Please design the inner frame of a small supply box on an optical deck; it carries everything, so that the covers come off with nothing attached.

The origin is on the deck, in the middle of the box. M6 threads are at (0, 0) and (−25, 25). Directly above them, in the top at 185 mm, sit a round socket (22 mm, flats 20 mm apart) and a key switch (12 mm, flats 10.5 mm apart), and both get twisted. The right side, at x = 55, carries a board on four M3 standoffs at y = ±25, z = 26 and 106. It also carries an outlet block outside, with M4 screws at y = −12, z = 128.5 and 171.5, and wires between them.

Covers close the left, front and back. Their inner faces are at x = −53.5 and y = ±41. M3 screws enter at x = −42, z = 26 and 159, front and back, and at x = 18, z = 10 and 175, back only. The box gives off 1 W. Two a year.

Base, right side and top carry all the fittings, so I make them from one sheet folded into a C. The other three sides stay open for wiring. The sheet is 5052 aluminium, 1.5 mm thick, which folds over a 1.5 mm radius without cracking.

Socket and switch stand right over the deck's threads. Their holes therefore let a long driver down to the M6 screws before they are fitted. Both holes have two flats with 0.3 mm of play, so the sheet takes the twist of plug and key.

Six tabs, 20 mm wide, fold up from the base and down from the top to meet the covers. Each has a 4.2 mm hole for a clinch nut, since 1.5 mm is too thin for a good M3 thread. Slots of 2 mm beside each tab free its bend.

The right side has clinch holes for the standoffs, and a 16 mm hole for the outlet's wires. The blank is laser-cut; the tabs are folded first.

The model, in build123d:

```python
"""Case chassis."""

import math
from build123d import *

UP, DOWN = Vector(0, 0, 1), Vector(0, 0, -1)
WEST = Vector(-1, 0, 0)
NORTH = Vector(0, 1, 0)
ON_BASE = (Align.CENTER, Align.CENTER, Align.MIN)
CLEAR = {3: 3.4, 4: 4.5, 5: 5.5, 6: 6.6, 8: 9, 10: 11}  # ISO 273 clearance holes
GRID = 25
CASE_W, CASE_D, CASE_H, SHEET_T, SHEET_R = 110, 85, 185, 1.5, 1.5
CHASSIS_END, CHASSIS_W, TAB_W, TAB_RELIEF = -52, 81.6, 20, 2
CASE_TABS = [(CHASSIS_END + TAB_W / 2, -1, 36, 26), (CHASSIS_END + TAB_W / 2, 1, 36, 26), (18, 1, 16, 10)]  # x, side, length and height of the screw
CASE_FEET = [(0, 0), (-GRID, GRID)]  # a driver reaches them through the holes of socket and key switch
INLET_D = 22
KEY_D = 12
PANEL_PLAY = 0.3
CLINCH_D = 4.2
RELIEF_PAST = 1
INLET_FLATS, KEY_FLATS = 20, 10.5  # both sit in double-D holes, which take the torque of plug and key
PANEL_CUTOUTS = list(zip((INLET_D, KEY_D), (INLET_FLATS, KEY_FLATS), CASE_FEET))
SUPPLY_BOARD_Z = 66
SUPPLY_HOLES = [(x, y) for x in (-25, 25) for y in (-40, 40)]
OUTLET_YZ = (-12, 150)
OUTLET_WIRE_D = 16
OUTLET_SCREWS = [(0, -21.5), (0, 21.5)]


def holes(d, places, way, depth):
    """Flat-bottomed holes from each place along way."""
    with Locations(*[Plane(origin=Vector(place), z_dir=way) for place in places]):
        Cylinder(d / 2, depth, align=ON_BASE, mode=Mode.SUBTRACT)


def level(points, z):
    return [(x, y, z) for x, y in points]


def double_d(d, flats, place=(0, 0), z=0):
    """A circle with two flats, which lie along x."""
    with BuildSketch(Plane.XY.offset(z)) as outline:
        with Locations(place):
            Circle(d / 2)
            Rectangle(2 * d, flats, mode=Mode.INTERSECT)
    return outline.sketch


def folded(plane, corner, ends):
    """The section of one fold on plane, from its outside corner to the u and the v where its legs end."""
    ways = [math.copysign(1, end - start) for start, end in zip(corner, ends)]
    with BuildSketch(plane) as section:
        for inset, radius, mode in ((0, SHEET_R + SHEET_T, Mode.ADD), (SHEET_T, SHEET_R, Mode.SUBTRACT)):
            with Locations(tuple(start + way * (inset + CASE_H) for start, way in zip(corner, ways))):
                RectangleRounded(2 * CASE_H, 2 * CASE_H, radius, mode=mode)
        with Locations(ends):
            Rectangle(2 * CASE_H, 2 * CASE_H, align=[Align.MAX if way > 0 else Align.MIN for way in ways], mode=Mode.INTERSECT)
    return section.sketch


CASE_INSIDE = CASE_D / 2 - SHEET_T
COVER_SCREWS = [(x, side, z) for x, side, _, screw in CASE_TABS for z in (screw, CASE_H - screw)]
STANDOFF_YZ = [(x, SUPPLY_BOARD_Z + y) for x, y in SUPPLY_HOLES]
OUTLET_SCREW_YZ = [(OUTLET_YZ[0] + x, OUTLET_YZ[1] + y) for x, y in OUTLET_SCREWS]

corner = SHEET_R + SHEET_T
with BuildPart() as part:
    for z in (0, CASE_H):
        extrude(folded(Plane.XZ, (CASE_W / 2, z), (CHASSIS_END, CASE_H / 2)), CHASSIS_W / 2, both=True)
    for x, side, length, _ in CASE_TABS:
        with Locations((x, side * CASE_INSIDE, 0)):
            Box(TAB_W + 2 * TAB_RELIEF, 2 * (corner + RELIEF_PAST), 3 * CASE_H, mode=Mode.SUBTRACT)
        for z, tip in ((0, length), (CASE_H, CASE_H - length)):
            extrude(folded(Plane.YZ.offset(x), (side * CASE_INSIDE, z), (0, tip)), TAB_W / 2, both=True)
    for x, side, z in COVER_SCREWS:
        holes(CLINCH_D, [(x, side * CASE_INSIDE, z)], NORTH * -side, SHEET_T)
    holes(CLEAR[6], level(CASE_FEET, 0), UP, SHEET_T)
    for d, flats, place in PANEL_CUTOUTS:
        extrude(double_d(d + PANEL_PLAY, flats + PANEL_PLAY, place, CASE_H), SHEET_T, DOWN, mode=Mode.SUBTRACT)
    for d, places in ((CLINCH_D, STANDOFF_YZ), (CLEAR[4], OUTLET_SCREW_YZ), (OUTLET_WIRE_D, [OUTLET_YZ])):
        holes(d, [(CASE_W / 2, y, z) for y, z in places], WEST, SHEET_T)

result = part.part
```
